Twenty-six hydraulic hoses cross a 4 mm steel wall through one large window, and its laser-cut edge would saw through them. Design the piece that protects them.

Coordinates are (rearward from the slew axis, above the floor) in mm. The window's corners are (-195, 540), (-100, 492), (170, 492), (170, 645) and (-195, 645).

- Twenty hoses of 11 mm cross in two rows, at heights 581 and 603. They come from valve ports that are spread from -177 to 153.
- Two of 18 mm cross near -70, at 597 and 619.
- Two of 11 mm cross near 110, at 609 and 631.
- One of 21 mm crosses at (-33, 510), and one of 11 mm at (-6, 511); they pass the wall askew, at 27 and 29 degrees to its normal.

The hoses twitch with every pressure change. Expect oil, dust and about 70 °C. 150 a year.

Separate edging would protect the window's rim but let the hoses roam. One rubber sheet over the whole window does both jobs. NBR withstands the oil. The sheet is 6 mm thick and lies on one face of the wall; its openings end at least 4.5 mm inside the window's rim, which keeps the hoses off the steel edge.

The sheet follows the window's shape and laps 14 to 20 mm onto the steel, where it is bonded. It measures 395 x 182 mm and is laser-cut flat.

The two rows share one long slot, 38 mm high, with 2.5 mm above and below the hoses. It is raised in two places: to 631 mm for the pair of 18 mm hoses, and to 639 mm for the higher pair of 11 mm. The two hoses below get holes of their own, 27 and 16 mm, which leave 5 to 6 mm for their skew. It takes all of that: through 6 mm of rubber the slanting hoses need 26.7 and 16.0 mm, so they just fit. The slot's corners are rounded to 6 mm, so that the rubber does not tear there.

The model, in OpenSCAD:

```openscad
// Hose grommet. A rubber sheet over the wall's window, which keeps the hoses off its edges

$fn = 96;

PRESSURE_PORT = [-10, 519];
SIGNAL_PORT = [20, 519];
HOSE_Z = 592;
GROMMET_T = 6;

low = HOSE_Z - 19;

module rounded(r) {
    offset(r = r) offset(delta = -r) children();
}

module oblong(x0, x1, y0, y1, r) {
    rounded(r) translate([x0, y0]) square([x1 - x0, y1 - y0]);
}

linear_extrude(GROMMET_T) difference() {
    rounded(20) polygon([[-210, 525], [-105, 478], [185, 478], [185, 660], [-210, 660]]);
    for (s = [[-186, 162, 19], [-83, -57, 39], [98, 122, 47]])
        oblong(s[0], s[1], low, HOSE_Z + s[2], 6);
    translate(PRESSURE_PORT + [-23, -9]) circle(d = 27);
    translate(SIGNAL_PORT + [-26, -8]) circle(d = 16);
}
```
